- The front left leg of a toy spider. It rocks while the toy rolls, and never carries weight.
- Datum: the leg's upright pivot, and the floor.
- Pivot post: 2.4 mm at its top, 0.6 degrees of taper a side. The leg rests at 11.25 mm; a plate closes the space at 18.8 mm.
- Drive: a slide at 17.25 to 18.65 mm, with a 2.1 mm slot centred 10.3 mm from the pivot toward the body's middle. The slide goes 1.3 mm each way across the body, 3.4 times a second. The slot runs inward and forward, 35 degrees off that line, and so moves a pin 0.9 mm each way fore and aft. Under the slide lies a floor at 15.7 mm.
- Way out: a notch from 11 to 16 mm high, about 5 mm from the pivot. Its sides lie about 1.8 mm outside radial lines at ±7.5 degrees.
- Look: heading 68 degrees from straight ahead, reach about 80 mm, knee about 40 mm high, foot clear of the floor, 0.4 mm of fur.
- A child may hold the leg, or push it to the notch, wherever the drive stands.
- 200,000 a year.

The child's hand decides the material. With the leg at 7.5 degrees one way and the drive at 5 degrees the other, something must give by 12.5 degrees. A rigid leg would jam the slide or snap. In polypropylene the drive's arm can be a spring, moulded in one piece with the leg.

That arm is a leaf 1 mm thick and 1.25 mm high. It runs out to an elbow before it turns inward, which gives it more length to bend. It ends in a 2 mm pin for the slot. Strain is about 2 per cent by estimate along the leaf, and about 3 per cent inside the elbow, where the radius is only 0.4 mm; both are to be tested.

The hub's bore follows the post's taper with 0.1 mm of play. The neck is 3.6 by 4.4 mm, to meet the notch at 7.5 degrees, and flares into the thigh where it would otherwise crack.

The outside is drafted and a groove cores it from below, leaving about 1.3 mm over the top and 2 mm at the sides, so most of the limb moulds without thick lumps. The neck and the thigh's root stay solid, 3.6 mm thick and more. They set the cooling time and may sink or hide a void, so the gate belongs close to them.

The model, in build123d:

```python
"""Left first leg."""

import functools
import math
from bisect import bisect
from itertools import accumulate
from build123d import *

FLOCK = 0.4
DRAFT, LEAST_DRAFT = 0.75, 0.6  # degrees, on bosses and ribs
SKIN_DRAFT = 1.5
RUN = 0.1
PLAY = 0.1
PRESS = 0.05
GAP = 0.2
TAIL_Z, SLIDE_Z, DECK_Z, PLATE = 15.85, 17.25, 18.8, 1.2  # levels in the thorax
TAIL_PIN_D = 2
TAIL_T = 1.25
SLIDE_T = 1.4
POST_D, LEG_HUB_D, NECK_W, NECK_Z, NECK_H, NECK_FLARE = 2.5, 4.3, 3.6, 11.3, 4.4, 0.6
TAILS = {  # elbow, pin, the leaf's thickness, and the way that the leg turns as the slide goes left
    "first": ((97.8, 12.9), (101.5, 3), 1, 1), "second": ((96.8, 15.2), (93, 6.7), 1, -1),
    "third": ((80.6, 12.6), (86, 3.7), 1, 1), "fourth": ((76.7, 5.7), (70, 2.6), 0.75, -1)}
LIMB_WALL, LIMB_SIDE_WALL, LIMB_FULLNESS = 1.3, 2, 2.25
LIMBS = {
    "first": ((101.5, 13.3), 68, [
        (6.5, 11.7, 0, 6.5, 0.5, 7.5), (9, 12, 20, 9, 0.7, 9.2), (12, 15, 52, 9, 0.9, 9.4), (14.3, 21, 74, 9, 1.1, 9.6), (15.7, 27, 76, 9, 1.1, 9.8),
        (17.8, 32, 55, 9, 0.5, 10.2), (21.5, 34.7, 15, 9, -0.8, 10.1), (26, 34.8, -12, 9.5, -2.3, 10.5), (33, 31.6, -31, 9.5, -4.3, 10.1), (40.5, 26.5, -33, 8.8, -5.4, 9.7),
        (45, 23.6, -33, 9.5, -6, 10.3), (51, 19.4, -36, 8.5, -7.2, 9.4), (56, 15.6, -36, 9.3, -8.2, 9.8), (62, 11.2, -34, 8.2, -9.4, 9.3), (66, 8.8, -23, 7, -10.3, 8.2),
        (70.5, 7.7, -6, 8, -11.1, 10), (75, 7.2, -2, 7.3, -11.6, 9.9), (79, 7.1, 0, 5.6, -12.1, 7), (80.8, 7.1, 0, 3.2, -12.4, 3.8), (81.3, 7.1, 0, 1.4, -12.5, 1.6)]),
    "second": ((93, 15.5), 90, [
        (5.9, 11.3, 0, 6.5, 0, 7.5), (7.9, 11.6, 20, 9, 0.1, 8.9), (10, 14.5, 55, 8.6, 0.2, 9.1), (10.9, 20, 81, 8.6, 0.3, 9.2), (12, 26.5, 77, 8.6, 0.5, 9.3),
        (14.2, 32.3, 58, 8.6, 0.6, 9.1), (18.2, 35.8, 25, 8.6, 0.6, 8.9), (23.7, 36.8, 0, 9, 0.4, 9.5), (28.7, 35.7, -22, 8.6, 0.1, 8.8), (32.7, 33.7, -35, 7.9, -0.1, 8),
        (37.2, 29.8, -47, 9.2, -0.6, 9), (40.7, 25.6, -50, 9.5, -1.2, 9.3), (44.7, 21, -52, 8.6, -2, 8.8), (48.2, 16.5, -52, 9.3, -2.5, 9.1), (52.2, 12, -42, 8.8, -3.3, 8.6),
        (56.2, 9.4, -22, 7.3, -3.9, 7.4), (60.7, 8.5, -5, 7.8, -4.3, 9.1), (64.7, 8.2, 0, 7, -4.6, 8.8), (68.2, 8.2, 0, 5.5, -4.8, 6.6), (69.9, 8.2, 0, 3.2, -4.9, 3.6),
        (70.4, 8.2, 0, 1.4, -4.9, 1.6)]),
    "third": ((84.3, 13.3), 110, [
        (6.8, 11, 0, 6.5, -0.5, 7.5), (8.7, 11.3, 20, 9, -0.5, 9), (10.8, 14.3, 55, 8.6, -0.6, 9.1), (12.3, 20, 72, 8.6, -0.5, 9.1), (14.7, 25.8, 65, 8.6, -0.5, 9.1),
        (17.8, 31.2, 52, 8.6, -0.5, 9.1), (22, 34.8, 30, 8.4, -0.4, 8.7), (28, 36.5, 3, 9, -0.5, 9.4), (32.5, 35.9, -18, 8.8, -0.5, 9.2), (36.3, 34.2, -33, 8, -1.3, 8.1),
        (40.5, 30.8, -43, 9.3, -2.2, 9.8), (43.7, 27.6, -46, 9.8, -2.5, 10.3), (48.5, 22.3, -52, 8.6, -3, 9.2), (52, 17.4, -56, 9.2, -3.3, 9.3), (55, 12.6, -52, 8.8, -3.6, 8.8),
        (58, 9, -32, 7.6, -3.6, 8.4), (62, 7.4, -8, 7.9, -3.4, 10), (65.5, 7.1, 0, 7.3, -3, 9.5), (69.1, 7.1, 0, 5.6, -2.7, 7), (70.8, 7.1, 0, 3.2, -2.5, 3.8),
        (71.3, 7.1, 0, 1.4, -2.4, 1.6)]),
    "fourth": ((77, 9.5), 131, [
        (9.2, 11.3, 0, 6.5, -0.7, 6.8), (11.4, 11.7, 20, 9, -1, 8.2), (14.2, 15, 55, 9, -1.4, 9), (16.2, 21.6, 75, 9, -1.4, 9.3), (17.9, 28.7, 76, 9, -1.3, 9.5),
        (20.5, 35.3, 58, 9, -0.7, 10.2), (24.8, 39.3, 25, 9, 0.4, 10.1), (30, 40.3, -3, 9, 1.1, 9.8), (37.5, 37.8, -27, 8.2, 1.8, 8.4), (45, 33.6, -32, 9.5, 2.1, 10.1),
        (49.5, 30.5, -38, 8.4, 2.8, 8.9), (55, 25.8, -40, 9.3, 3, 9.4), (61, 21.5, -38, 9.7, 3.1, 9.9), (67, 16.7, -39, 8.6, 4.2, 9.3), (74, 11.3, -36, 8.8, 5, 10.2),
        (79.5, 8.3, -22, 7.2, 5.4, 9.1), (85, 7.2, -7, 8.2, 5.7, 11.1), (89, 6.6, -4, 7, 5.7, 10.1), (92.9, 6.4, 0, 5.2, 5.9, 7.2), (94.7, 6.4, 0, 3, 6.1, 3.8),
        (95.2, 6.4, 0, 1.4, 6.1, 1.6)]),
    "palp": ((106.6, 11), 0, [
        (2.2, 11.8, 0, 4, 4.6, 5), (4.4, 12.4, 20, 8, 4.8, 8.4), (7.4, 15, 44, 9, 6.2, 10.6), (11.9, 20.4, 50, 8.8, 8.7, 8.8), (16.4, 25.2, 42, 8.8, 9.1, 8.9),
        (21.2, 27.5, 0, 8.6, 8.6, 9.8), (25.7, 25.6, -42, 8.2, 6.8, 9.6), (29.4, 21.4, -53, 9, 5.3, 10.7), (33.4, 16, -54, 8, 3.1, 10.2), (37, 11.1, -53, 8.6, 0.9, 11.3),
        (40, 7.7, -40, 7.2, -0.5, 10.4), (43.2, 5.8, -21, 6.6, -2.5, 10.3), (46.7, 5, -8, 5.2, -4, 7.4), (48.5, 4.8, 0, 3, -4.7, 4), (49, 4.8, 0, 1.4, -4.9, 1.6)])}
JOINTS = {"first": (21, 31, 40.5, 51, 66), "second": (18, 32.7, 44.7, 56.2), "third": (22, 36.3, 48.5, 58), "fourth": (24.5, 37.5, 49.5, 67, 79.5), "palp": (17.5, 26.5, 33.4, 40)}  # creases between segments, by reach
CREASE_DEPTH, CREASE_WIDTH = 0.6, 1.4
LEGS = list(TAILS)
PALP_NECK_ANGLE, PALP_NECK_L, PALP_FACE = 55, 8.8, 5.7  # the neck's heading and length, and the root face's distance from the pivot
PALP_NECK_W, PALP_NECK_H = 4.1, 5.5  # the palps take the knocks
ON_Z = Align.CENTER, Align.CENTER, Align.MIN


def curve(xs, ys):
    """A smooth function through the points that never overshoots them."""
    rates = [(d - c) / (b - a) for a, b, c, d in zip(xs, xs[1:], ys, ys[1:])]
    slopes = [rates[0], *(2 * p * q / (p + q) if p * q > 0 else 0 for p, q in zip(rates, rates[1:])), rates[-1]]

    def value(x):
        x = min(max(x, xs[0]), xs[-1])
        k = min(bisect(xs, x), len(xs) - 1) - 1
        h = xs[k + 1] - xs[k]
        t = (x - xs[k]) / h
        return (1 + 2 * t) * (1 - t) ** 2 * ys[k] + t * (1 - t) ** 2 * h * slopes[k] + t * t * (3 - 2 * t) * ys[k + 1] + t * t * (t - 1) * h * slopes[k + 1]
    return value


def curves(rows):
    """Each column of a table as a function of the first."""
    first, *others = zip(*rows)
    return [curve(first, column) for column in others]


def evenly(point, start, end, count):
    """The values between start and end at which point() takes even steps."""
    fine = [start + (end - start) * k / 600 for k in range(601)]
    points = [point(t) for t in fine]
    run = [0, *accumulate(math.dist(a, b) for a, b in zip(points, points[1:]))]
    along = curve(run, fine)
    return [along(run[-1] * k / (count - 1)) for k in range(count)]


def arch(place, half, high, fullness, lean, count=13):
    """Half a rounded section from rim to rim. place(across, up) takes across from -1 to 1 and up from 0 to 1; the flanks lean in by that share of the half width."""
    def spot(turn):
        up = abs(math.sin(turn)) ** (2 / fullness) if 1e-9 < turn < math.pi - 1e-9 else 0
        return (1 - lean * up) * math.copysign(abs(math.cos(turn)) ** (2 / fullness), math.cos(turn)), up
    points = [place(*spot(t)) for t in evenly(lambda t: (spot(t)[0] * half, spot(t)[1] * high), 0, math.pi, count)]
    step = (points[1] - points[0]).length
    ways = [(place(side * (1 - lean * 0.01), 0.01) - place(side, 0)).normalized() * side * step for side in (1, -1)]
    return Edge.make_spline(points, ways, parameters=list(range(count)), scale=False)


def limb_rows(name):
    """A limb's rows as it is moulded, under its flock; the pile thins out over the tip."""
    def bare(size):
        return size - 2 * FLOCK * min((size / 4) ** 2, 1)
    return [(reach, height, slope, bare(depth), offset, bare(width)) for reach, height, slope, depth, offset, width in LIMBS[name][2]]


@functools.cache
def limb_stations(name, step=2.2):
    """Even stations along a limb: the middle of each section, and the way from there to its back, as (reach, height)."""
    rows = limb_rows(name)
    run = [0, *accumulate(math.dist(a[:2], b[:2]) for a, b in zip(rows, rows[1:]))]
    lifts = [(-depth / 2 * math.sin(math.radians(slope)), depth / 2 * math.cos(math.radians(slope))) for _, _, slope, depth, _, _ in rows]
    lines = curves([(s, r[0] + u, r[1] + z, r[0] - u, r[1] - z) for s, r, (u, z) in zip(run, rows, lifts)])
    spots = [[line(s) for line in lines] for s in evenly(lambda s: [line(s) for line in lines], 0, run[-1], round(run[-1] / step))]
    return [(((a + c) / 2, (b + d) / 2), ((a - c) / 2, (b - d) / 2)) for a, b, c, d in spots]


def limb_plan(name):
    """Offset and width by reach. Both go by the plan alone, so that the limb leaves its mould upward."""
    offset, width = curves([(r[0], r[4], r[5]) for r in limb_rows(name)])
    return offset, lambda u: width(u) + CREASE_DEPTH * (0.2 - sum(math.exp(-((u - joint) / CREASE_WIDTH / 1.2) ** 2) for joint in JOINTS[name]))


def limb_sections(name, step):
    offset, width = limb_plan(name)
    stations = limb_stations(name, step)
    height = curve(*zip(*(middle for middle, _ in stations)))
    for (u, z), (du, dz) in stations:
        high = math.hypot(du, dz)
        back = 1 - CREASE_DEPTH / high * sum(math.exp(-(math.dist((u, z), (joint, height(joint))) / CREASE_WIDTH) ** 2) for joint in JOINTS[name])

        def place(across, up, way):
            lift = up * (back if way > 0 else -1)
            reach = u + lift * du
            return Vector(reach, offset(reach) + way * across * width(reach) / 2, z + lift * dz)
        lean = math.tan(math.radians(SKIN_DRAFT)) * min(high / dz, 4)
        yield Wire([arch(functools.partial(place, way=way), width(u) / 2, high, LIMB_FULLNESS, lean, 9) for way in (1, -1)])


@functools.cache
def limb_skin(name):
    """The first spacing of sections that gives a skin without ripples."""
    for step in (1.25, 1.2, 1.3, 1.15, 1.35):
        sections = list(limb_sections(name, step))
        skin = Solid.make_loft(sections)
        if skin.area < 1.006 * Solid.make_loft(sections, ruled=True).area:
            return skin


@functools.cache
def limb_groove(name):
    """The channel that cores a limb from below."""
    offset, width = limb_plan(name)
    rows = limb_rows(name)
    first, last = rows[0][0] + (1.8 if name in LEGS else 4), rows[-1][0] - 2.8
    line = [(u + du * (share := 1 - LIMB_WALL / math.hypot(du, dz)), z + dz * share) for (u, z), (du, dz) in limb_stations(name)]
    roof = curve(*zip(*[p for k, p in enumerate(line) if all(p[0] > q[0] + 0.2 for q in line[:k])]))

    def fade(u):
        return 1 - min(max(min(u - first, last - u), 0) / 2.5, 1)

    def half_width(u):
        return 0.7 + max(width(u) / 2 - LIMB_SIDE_WALL - 0.7, 0) * (1 - fade(u) ** 2.5)

    def top(u):
        return roof(u) - 1.2 * fade(u) ** 2
    sections = []
    for u in evenly(lambda u: (u, top(u), 2 * half_width(u)), first, last, round((last - first) / 1.8)):
        half, y = half_width(u), offset(u)
        high = half * min(math.hypot(1, roof(u + 0.5) - roof(u - 0.5)), 1.8)
        spring = top(u) - high
        crown = arch(lambda across, up: Vector(u, y + half * across, spring + high * up), half, high, 2.2, 0.03, 7)
        flare = half + (spring + 3) * math.tan(math.radians(1))
        corners = [crown @ 1, Vector(u, y - flare, -3), Vector(u, y + flare, -3), crown @ 0]
        sections.append(Wire([crown, *(Edge.make_line(a, b) for a, b in zip(corners, corners[1:]))]))
    return Solid.make_loft(sections)


def boss(places, d, root, tip, mode=Mode.ADD, draft=DRAFT):
    """Round posts or holes from the height root to the height tip, d across at the tip."""
    height = abs(tip - root)
    radii = (d / 2 + height * math.tan(math.radians(draft)), d / 2)
    with Locations(*[(x, y, min(root, tip)) for x, y in places]):
        if draft:
            Cone(*(radii if tip > root else radii[::-1]), height, align=ON_Z, mode=mode)
        else:
            Cylinder(d / 2, height, align=ON_Z, mode=mode)


def lead_in(places, d, z, way, size=0.25):
    """Chamfers the mouths of holes that run up (way 1) or down (-1) from the height z."""
    boss(places, d - 0.2, z - way * 0.1, z + way * (size + 0.1), Mode.SUBTRACT, draft=45)


def post(places, d, root, tip, draft, point=0.4):
    """Upright posts with a lead-in."""
    boss(places, d, root, tip - point, draft=draft)
    boss(places, d - 2 * point, tip - point, tip, draft=45)


def block(x0, x1, y0, y1, root, tip, draft=DRAFT):
    """A drafted block from the height root to the height tip, with these sizes at the tip."""
    height = abs(tip - root)
    more = height * math.tan(math.radians(draft))
    long, wide = abs(x1 - x0), abs(y1 - y0)
    wedge = Solid.make_wedge(long + 2 * more, height, wide + 2 * more, more, more, long + more, wide + more)
    return Pos((x0 + x1) / 2, (y0 + y1) / 2, root) * Rot(X=90 if tip > root else -90) * Pos(-long / 2 - more, 0, -wide / 2 - more) * wedge


def tail_points(name):
    """A tail's elbow and pin, seen from the leg's pivot along its heading."""
    pivot, heading, _ = LIMBS[name]
    return [(Vector(point) - Vector(pivot)).rotate(Axis.Z, -heading) for point in TAILS[name][:2]]


def hub_bore(d):
    """It has its post's taper."""
    boss([(0, 0)], d, NECK_Z, DECK_Z + PLATE - 0.4, Mode.SUBTRACT, draft=LEAST_DRAFT)
    lead_in([(0, 0)], d + 2 * (DECK_Z - NECK_Z) * math.tan(math.radians(LEAST_DRAFT)), NECK_Z, 1, 0.2)


def hub():
    """It is widest at the tails' level, where a leg's mould parts."""
    for end in (NECK_Z, DECK_Z - GAP):
        boss([(0, 0)], LEG_HUB_D - 2 * abs(end - TAIL_Z) * math.tan(math.radians(DRAFT)), TAIL_Z, end)
    chamfer(edges().group_by(Axis.Z)[-1], 0.4)
    hub_bore(POST_D)


def neck(high, *sections):
    """From the pivot along X, through sections of reach, width to the right and width to the left."""
    lean = high * math.tan(math.radians(DRAFT))
    return Solid.make_loft([Wire.make_polygon([(x, -a, NECK_Z), (x, b, NECK_Z), (x, b - lean, NECK_Z + high), (x, lean - a, NECK_Z + high)]) for x, a, b in sections], ruled=True)


def leg_neck(name):
    """It flares into the leg's root face, and ends inside the thigh."""
    (face, *_, offset, width), half = limb_rows(name)[0], NECK_W / 2
    right, left = (min(half + NECK_FLARE, width / 2 - 0.2 + way * offset) for way in (-1, 1))
    return neck(NECK_H, (0, half, half), (face - NECK_FLARE, half, half), (face + 0.2, right, left), (face + 2.6, half - offset, half + offset))


@functools.cache
def make_leg(name):
    """A left leg about its pivot: hub, sprung tail and pin inside the shell, then neck, thigh, knee, shin and foot along X."""
    (elbow, pin), leaf = tail_points(name), TAILS[name][2]
    with BuildPart() as root:
        add(leg_neck(name))
        with BuildSketch(Plane.XY.offset(TAIL_Z)):
            with BuildLine():
                FilletPolyline((0, 0), elbow, pin, radius=0.9)
            trace(line_width=leaf)
        extrude(amount=TAIL_T)
        hub()
        post([(pin.X, pin.Y)], TAIL_PIN_D, TAIL_Z, SLIDE_Z + SLIDE_T, 0)
    with BuildPart() as leg:
        add(limb_skin(name))
        add(root.part)
        add(limb_groove(name), mode=Mode.SUBTRACT)
    return leg.part


@functools.cache
def make_palp():
    """The left palp: its hub is pressed on a post under the deck, and the shells' notches close round its neck."""
    half = PALP_NECK_W / 2
    with BuildPart() as root:
        add(Rot(Z=PALP_NECK_ANGLE) * neck(PALP_NECK_H, (0, half, half), (PALP_FACE - NECK_FLARE, half, half), (PALP_FACE + 0.2, half + NECK_FLARE, half), (PALP_NECK_L, half + NECK_FLARE, 0.6)))
        boss([(0, 0)], LEG_HUB_D - 0.2, NECK_Z, DECK_Z - PLAY / 2)
        hub_bore(POST_D - RUN - PRESS)
    with BuildPart() as palp:
        add(limb_skin("palp"))
        add([limb_groove("palp"), Rot(Z=PALP_NECK_ANGLE) * block(-10, PALP_FACE, -12, 12, 0, 25, 0)], mode=Mode.SUBTRACT)
        add(root.part)
    return palp.part


def make_limb(name, side):
    """Any of the ten limbs; those of the right side are mirrored."""
    left = make_leg(name) if name in LEGS else make_palp()
    if side > 0:
        return left
    with BuildPart() as right:
        add(left)
        mirror(about=Plane.XZ, mode=Mode.REPLACE)
    return right.part


result = make_limb('first', 1)
```
